In our vacuum pump each of the two spindle bearings sits in a steel holder that floats on rubber rings. Something soft has to go between the holder's flat end and the fixed metal face opposite, 1 mm away.

It has three jobs. It takes the bearing preload of 21 N. It lets the holder swing 0.1 mm sideways at up to 1,150 Hz and damps that motion. And it leads away the bearing's heat, which has hardly any other path, since the rubber rings conduct badly and there is almost no gas.

The holder's end is 25.3 mm across and stands in a bore of 25.5 mm. The fixed face has a 19 mm eye on the same axis. At the lower bearing, service pushes the holder out with a drift through that eye, so the eye must stay open. The surroundings are at 700 Pa or less, and vapour from the material would spoil the vacuum. Two go into each pump, 1,200 a year.

Softness and heat conduction pull against each other here: metal conducts but will not give, and plain rubber gives but insulates. I use low-outgassing silicone sheet filled with ceramic, 50 Shore A, which conducts 2 W/m K.

The pad is a flat ring, 19 mm inside, 25 mm outside and 1 mm thick. The inside matches the eye, so the drift passes. The outside leaves 0.25 mm to the bore all round, so the pad can bulge a little under load.

That gives π/4 × (25² - 19²) = 207 mm² of area. The heat path is 2 × 0.000207 / 0.001 = 0.4 W/K. The preload presses with 21 / 207 = 0.1 MPa, which is low for this rubber. A swing of 0.1 mm shears the 1 mm thickness by 10%.

A flat ring needs no mould. It is cut from bought sheet with a steel-rule die.

The model, in OpenSCAD:

```openscad
// Damping pad.

$fn = 96;

pad_eye = 19;
pad_d = 25;
pad_t = 1;
eps = 0.01;

difference() {
    cylinder(d = pad_d, h = pad_t);
    translate([0, 0, -eps])
        cylinder(d = pad_eye, h = pad_t + 2 * eps);
}
```
